Four hangers under a drone carry two 12 mm round rails, from which a 1.5 kg camera gimbal hangs. This piece sits between rail and hanger: it must grip the rail, keep it from rattling and soften the vibration that reaches the camera. The hanger is 8 mm thick, with a 14.5 mm bore in an eye 18 mm across, and one edge of the bore has a 0.4 mm chamfer. Landings reach 3 g, which is about 11 N for each piece. It lives outdoors in sun and dust, is fitted by hand, and 800 are needed a year.

The gap between rail and hanger is 1.25 mm all round, and only a soft ring can both grip and damp there. I mould it in EPDM, which stands sun and ozone. The free wall is 1.65 mm, from an 11.6 mm bore to a 14.9 mm seat, so fitting squeezes it by about a quarter and friction holds the rail.

To keep the ring in the hanger, a 2 mm long flange of 16.5 mm diameter stands at each end of the 8 mm seat, which makes 12 mm in all. The flange rises only 1 mm above the hanger's bore and tapers outward, so a thumb can push it through. It also strips out of a simple mould parted across the middle. Chamfers of 0.4 mm in the bore lead the rail in without rolling up the rubber.

The part in build123d (millimetres):

```python
"""Rail grommet. Squeezed between rail and hanger, with a flange on each side of the hanger."""

from build123d import *

LEAD_IN = 0.4
HANGER_T = 8
HANGER_BORE = 14.5
GROMMET_D, GROMMET_L = 16.5, 12  # over the flanges
TUBE_D = 12
RUBBER_GRIP = 0.4


def turned(profile):
    """A piece revolved about z from (radius, z) corners."""
    with BuildPart() as piece:
        with BuildSketch(Plane.XZ):
            Polygon(*profile, align=None)
        revolve(axis=Axis.Z)
    return piece.part


inside, seat, flange = (TUBE_D - RUBBER_GRIP) / 2, (HANGER_BORE + RUBBER_GRIP) / 2, GROMMET_D / 2
half = [(seat, HANGER_T / 2), (flange, HANGER_T / 2), (flange - LEAD_IN, GROMMET_L / 2), (inside + LEAD_IN, GROMMET_L / 2), (inside, GROMMET_L / 2 - LEAD_IN)]

result = turned(half + [(r, -z) for r, z in half[::-1]])
```
